The brush roller of a floor robot needs soft blades that sweep dust from hard floors toward an opening 60 mm wide at its middle. 60,000 a year.

Datum: roller axis, z = 0 at its middle.

- Rigid ABS core: 16 mm in diameter between z −104 and 104, with 21 mm ends beyond.
- Floor 18 mm from the axis. Chamber radius 19.2.
- Three bristle strips lie between the blades, 120° apart, wound as a V with 65° from the middle to each end. Their backs are 4 wide and 2 high and are bonded to the bare core.
- Four guard bars, 2.6 wide, at z ±26.5 and ±79.5, reach to 10.8 mm from the axis.
- At one end a side brush, up to 2 mm thick on the floor, passes under the roller as far in as z 93.
- 1,050 rpm, 0.05 N m.

Blades that flick over a hard floor must bend, so they are TPE, moulded with a sleeve straight onto the ABS core. The bond along the whole sleeve takes the torque and no fastener is needed.

Three blades stand between the three bristle strips and wind with the same 65° V, so both push dirt to the middle. Each blade tapers from 1.7 at its root to 1.1 at the tip, which lets it bend and leave the mould. The tips turn at 17.9, just over the floor.

The sleeve is 2.2 thick. Three lanes in it, a little over 4 wide, leave the core bare for the strips. Rings of 2.5 mm at both ends close the lanes.

At each guard bar the blades are cut away over 5 mm, which leaves 1.2 on either side. Beyond z ±92 they are trimmed to radius 15.8. That leaves 2.2 above the floor for the side brush, and both ends are alike.

The part in CadQuery (millimetres):

```python
"""Roller blades."""

import cadquery as cq

ROLLER_R = 18
ROLLER_HALF = 104
CORE_R, SLEEVE_R, CORE_ENDS, CORE_END_D = 8, 10.2, (-110, 111.5), 21
ROWS = 3
TWIST = 65
BLADE_PHASE = -5
BLADE_T = 1.5
BACK_W = 4
BACK_END = 101.5
TRIM, TRIM_R = 92, 15.8  # the ends of the rows are trimmed so that the side brush passes under them
BAR_PITCH = 53
BAR_GAP = 5
BARS = [(k - 1.5) * BAR_PITCH for k in range(4)]

SIDES = (1, -1)


def ring(inner_r, start, end):
    """A ring from inner_r to well outside the roller."""
    return cq.Workplane("XY", origin=(0, 0, start)).circle(1.5 * ROLLER_R).circle(inner_r).extrude(end - start)


def core_skin():
    r, end = CORE_END_D / 2, ROLLER_HALF
    profile = [(0, CORE_ENDS[0]), (r, CORE_ENDS[0]), (r, -end), (CORE_R, 0.2 - end), (CORE_R, end - 0.2), (r, end), (r, CORE_ENDS[1]), (0, CORE_ENDS[1])]
    return cq.Workplane("XZ").polyline(profile).close().revolve(360, (0, 0), (0, 1))


def wound(sketch, apex):
    """A sketch wound to a V along the roller, turned by apex at its middle."""
    half = cq.Workplane("XY").placeSketch(sketch).twistExtrude(ROLLER_HALF, TWIST).rotate((0, 0, 0), (0, 0, 1), apex)
    return half.union(half.mirror("XY"))


step, t = 360 / ROWS, BLADE_T / 2
blade = [(CORE_R - 1, -t - 0.2), (ROLLER_R - 0.1, -t + 0.2), (ROLLER_R - 0.1, t - 0.2), (CORE_R - 1, t + 0.2)]
lane = [(CORE_R - 1, -BACK_W / 2 - 0.05), (SLEEVE_R + 1, -BACK_W / 2 - 0.3), (SLEEVE_R + 1, BACK_W / 2 + 0.3), (CORE_R - 1, BACK_W / 2 + 0.05)]

section = cq.Sketch().circle(SLEEVE_R)
for k in range(ROWS):
    section = section.polygon([*blade, blade[0]], angle=step * k)
section = section.clean()
for k in range(ROWS):
    section = section.polygon([*lane, lane[0]], angle=step * k - TWIST - BLADE_PHASE, mode="s")

sleeve = wound(section, BLADE_PHASE)
for s in SIDES:
    sleeve = sleeve.union(cq.Workplane("XY", origin=(0, 0, s * BACK_END)).circle(CORE_END_D / 2).extrude(s * (ROLLER_HALF - BACK_END)))
sleeve = sleeve.cut(core_skin())
for z in BARS:
    sleeve = sleeve.cut(ring(SLEEVE_R + 0.3, z - BAR_GAP / 2, z + BAR_GAP / 2))
for s in SIDES:
    sleeve = sleeve.cut(ring(TRIM_R, s * TRIM, s * (ROLLER_HALF + 1)))

result = sleeve
```
